Hot air from a carrier's cooler must leave to the rear and not creep back to the fan under the hood. Close the space between hood and cooler.

Datum: centre plane, at the top of the fenders.
- Inside, the hood is 508.5 mm to each side and 468.5 mm high, with upper corners of 58.5 mm radius. It is 1.5 mm sheet steel.
- The cooler reaches 360 mm to each side and 390 mm up, and continues below the datum. Its corners have 12 mm radius.
- A lower baffle already closes everything below the datum.

The hood lifts straight up for service with your piece attached, and the cooler stays put. There is engine heat and vibration, and no load but fan pressure. Twelve a year.

Because the hood comes off upward, the baffle must be open at the bottom so that it can pass over the cooler. It becomes an arch: two legs 145.5 mm wide and a bridge 75.5 mm high.

One flat piece of S355 sheet, cut by laser, fills the hood's section and is welded to it. I use 1.5 mm, the same as the hood, so neither sheet is much the weaker under the arc. The baffle's edge meets the hood's inner face and sheds heat one way only, where the hood sheds it both ways. The edge therefore melts first, and is welded in short runs that cool in between.

The arch keeps 3 mm from the cooler, and its legs stop 3 mm above the fenders. Nothing then rubs when the hood shakes, though the hood has to be lowered squarely over the cooler. These gaps add up to about 5,400 mm². The cooler's face above the fenders is 720 × 390 mm, so the leak is some 2% of it. A rubber lip would close even that, but it would wear each time the hood comes off.

CAD program (build123d, mm):

```python
"""Hood baffle. x runs to the rear and z up. The origin lies in the centre plane on the ground, 990 mm below the tops of the fenders and 1484 mm ahead of the baffle."""

import math
from build123d import *

FENDER_KNEE = (470, 990)
FENDER_Z = FENDER_KNEE[1]
HOOD_Z = 1460
HOOD_Y = 510
HOOD_T = 1.5
HOOD_R = 60
COOLER_Y = 360
COOLER_Z = (620, 1380)
BAFFLE_X = 1484
BAFFLE_GAP = 3


def rounded(corners):
    """A closed outline through corners (u, v), or (u, v, radius) where the corner is rounded."""
    runs = []
    for before, here, after in zip([corners[-1], *corners[:-1]], corners, [*corners[1:], corners[0]]):
        at = Vector(*here[:2])
        back, on = ((Vector(*p[:2]) - at).normalized() for p in (before, after))
        radius, half = (*here, 0)[2], math.radians(back.get_angle(on) / 2)
        cut = radius / math.tan(half)
        runs.append((at + back * cut, at + (back + on).normalized() * (radius / math.sin(half) - radius), at + on * cut))
    edges = []
    for (start, middle, end), (following, _, _) in zip(runs, [*runs[1:], runs[0]]):
        if (end - start).length > 1e-6:
            edges.append(Edge.make_three_point_arc(start, middle, end))
        if (following - end).length > 1e-6:
            edges.append(Edge.make_line(end, following))
    face = Face(Wire(edges))
    return face if face.normal_at().Z > 0 else -face


def oblong(us, vs, radius=0):
    return rounded([(us[0], vs[0], radius), (us[1], vs[0], radius), (us[1], vs[1], radius), (us[0], vs[1], radius)])


HOOD_UNDER = HOOD_Z - HOOD_T
outline = [(HOOD_Y - HOOD_T, FENDER_Z + BAFFLE_GAP), (HOOD_Y - HOOD_T, HOOD_UNDER, HOOD_R - HOOD_T)]
thickness = HOOD_T

with BuildPart() as plate:
    with BuildSketch(Plane.YZ.offset(BAFFLE_X)):
        add(rounded([*outline, *((-p[0], *p[1:]) for p in outline[::-1])]))
        add(oblong((-COOLER_Y - BAFFLE_GAP, COOLER_Y + BAFFLE_GAP), (COOLER_Z[0] - BAFFLE_GAP, COOLER_Z[1] + BAFFLE_GAP), 12), mode=Mode.SUBTRACT)
    extrude(amount=thickness)

result = plate.part
```
